- The pin on which a rover's front wheel arch rolls ±15° against the hull.
- Datum: the arch's mid-plane, forward positive.
- Arch, turning: dry bush of 25 bore from -32.5 to -11, with a 35 mm flange at its rear and a 0.8 mm chamfer in the bore there, which clears the fillet at the collar; dry bush of 16 bore from +15 to +32.
- Hull, fixed: two 3 mm aluminium sheets with 25 mm holes, front faces at -48 and -165. The front hole has a 1 mm chamfer at its mouth. A tube, 26 bore and 114 long, lies between the sheets. Behind the rear sheet come an M24 washer, 25 bore and 4 thick, an M20 washer, 3 thick, and an M20 locknut.
- A 27 mm cap with a 6.6 hole keeps the arch on at the front.
- Load: 150 N m of bending at the front sheet; 1.57 kN on that sheet and 1.28 kN on the rear one; 1.2 kN of forward pull on the cap.
- Slow movement, abrasive dust, no grease.
- One a year.

Bending peaks at the front sheet, so the pin is thickest there and steps down towards the nose. At 25 mm, 150 N m gives 98 MPa. I turn it from 42CrMo4 bar bought hardened to 750 MPa yield, which needs no heat treatment afterwards.

A 36 mm collar bears on the front sheet, and an M20 thread at the tail clamps both sheets against the tube. Two flats, 32 mm across, hold the pin while the nut is tightened. The seat runs 2 mm past the rear sheet, so the full 3 mm of aluminium bears on it and none on thread. The M24 washer, 4 mm thick, reaches past the seat's end, so the nut presses on the sheet and not on the seat.

The corners at the collar have 1 mm fillets, the rear one inside the hole's chamfer, and the step to 16 mm has 2 mm. Collar and nose each leave 0.2 mm beside the bushes' flanges, so the clamped cap can't jam the arch. The nose is tapped M6 for the cap's screw.

The part in build123d (millimetres):

```python
"""Pivot pin. Stepped, because the pull of both front wheels bends it with up to 150 N m at the collar."""

import math
from build123d import *

WHEELBASE = 1000
PLATE = 3  # arches, rings, bulkheads and frame plates
PITCH = {2: 0.4, 3: 0.5, 4: 0.7, 5: 0.8, 6: 1, 12: 1.75, 20: 2.5}
MOUNT_W = 56
ARCH_IN = MOUNT_W / 2
ARCH_OUT = ARCH_IN + PLATE
HULL_L = 904
GAP = WHEELBASE / 2 - ARCH_OUT - HULL_L / 2  # between the hull and each arch
INNER_BULKHEAD_Y = -335
PIN_D, PIN_SEAT_D, PIN_COLLAR_D, PIN_THREAD, PIN_PLAY = 16, 25, 36, 20, 0.2  # the inner journal is as thick as the seat in the bulkheads
PIN_STEP, PIN_FILLET = 10, 1
PIN_OVERRUN, PIN_FLATS = 2, (32, 12)  # the seat runs on past the inner bulkhead; across and along the collar's flats, which hold the pin while its nut is drawn to 100 N m
OUTER_BUSH, INNER_BUSH = (PIN_D, 18, 17, 24, 1), (PIN_SEAT_D, 28, 21.5, 35, 1.5)  # bore, outside, length, flange, its thickness
TUBE_L = INNER_BULKHEAD_Y + HULL_L / 2 - PLATE


def tan(degrees):
    return math.tan(math.radians(degrees))


def blind_holes(places, thread, tapped, drilled):
    """Tapped holes that go down from each place and end in the drill's point."""
    core = (thread - PITCH[thread]) / 2
    outline = [(0, 0), (thread / 2, 0), (thread / 2, -tapped), (core, -tapped), (core, -drilled), (0, -drilled - core / tan(59))]
    hole = Solid.revolve(Face(Wire.make_polygon([(r, 0, z) for r, z in outline])), 360, Axis.Z)
    return [hole.moved(place) for place in places]


SPACER_TAP = {4: (10, 13), 6: (16, 19)}  # tapped and drilled depth by thread
PIN_NOSE = ARCH_OUT + OUTER_BUSH[4] + PIN_PLAY
PIN_COLLAR = -ARCH_OUT - INNER_BUSH[4] - PIN_PLAY
PIN_SHOULDER = -ARCH_OUT - GAP
PIN_CLAMP = PIN_SHOULDER - TUBE_L - 2 * PLATE
PIN_SEAT_END, PIN_TAIL = PIN_CLAMP - PIN_OVERRUN, PIN_CLAMP - 36
PIN_SEAT_R, PIN_R = PIN_SEAT_D / 2 - 0.02, PIN_D / 2 - 0.015
PIN_OUTSIDE = [  # radius, z and the corner's fillet: M20, seat through both bulkheads, collar, the two f7 journals
    (PIN_THREAD / 2 - 1.5, PIN_TAIL), (PIN_THREAD / 2, PIN_TAIL + 1.5), (PIN_THREAD / 2, PIN_SEAT_END), (PIN_SEAT_R - 0.5, PIN_SEAT_END),
    (PIN_SEAT_R, PIN_SEAT_END + 0.5), (PIN_SEAT_R, PIN_SHOULDER, PIN_FILLET), (PIN_COLLAR_D / 2, PIN_SHOULDER), (PIN_COLLAR_D / 2, PIN_COLLAR),
    (PIN_SEAT_R, PIN_COLLAR, PIN_FILLET), (PIN_SEAT_R, PIN_STEP - 1), (PIN_SEAT_R - 1, PIN_STEP), (PIN_R, PIN_STEP, 2 * PIN_FILLET), (PIN_R, PIN_NOSE - 0.6), (PIN_R - 0.6, PIN_NOSE),
]

with BuildPart() as pin:
    with BuildSketch(Plane.XZ) as section:
        Polygon((0, PIN_TAIL), *[point[:2] for point in PIN_OUTSIDE], (0, PIN_NOSE), align=None)
        for r, z, radius in [point for point in PIN_OUTSIDE if len(point) == 3]:
            fillet(section.vertices().sort_by_distance((r, z, 0))[0], radius)
    revolve(axis=Axis.Z)
    with BuildSketch(Plane.XY.offset(PIN_SHOULDER)):
        Circle(PIN_COLLAR_D)
        Rectangle(PIN_FLATS[0], 2 * PIN_COLLAR_D, mode=Mode.SUBTRACT)
    extrude(amount=PIN_FLATS[1], mode=Mode.SUBTRACT)
    add(blind_holes([Pos(0, 0, PIN_NOSE)], 6, *SPACER_TAP[6]), mode=Mode.SUBTRACT)

result = pin.part
```
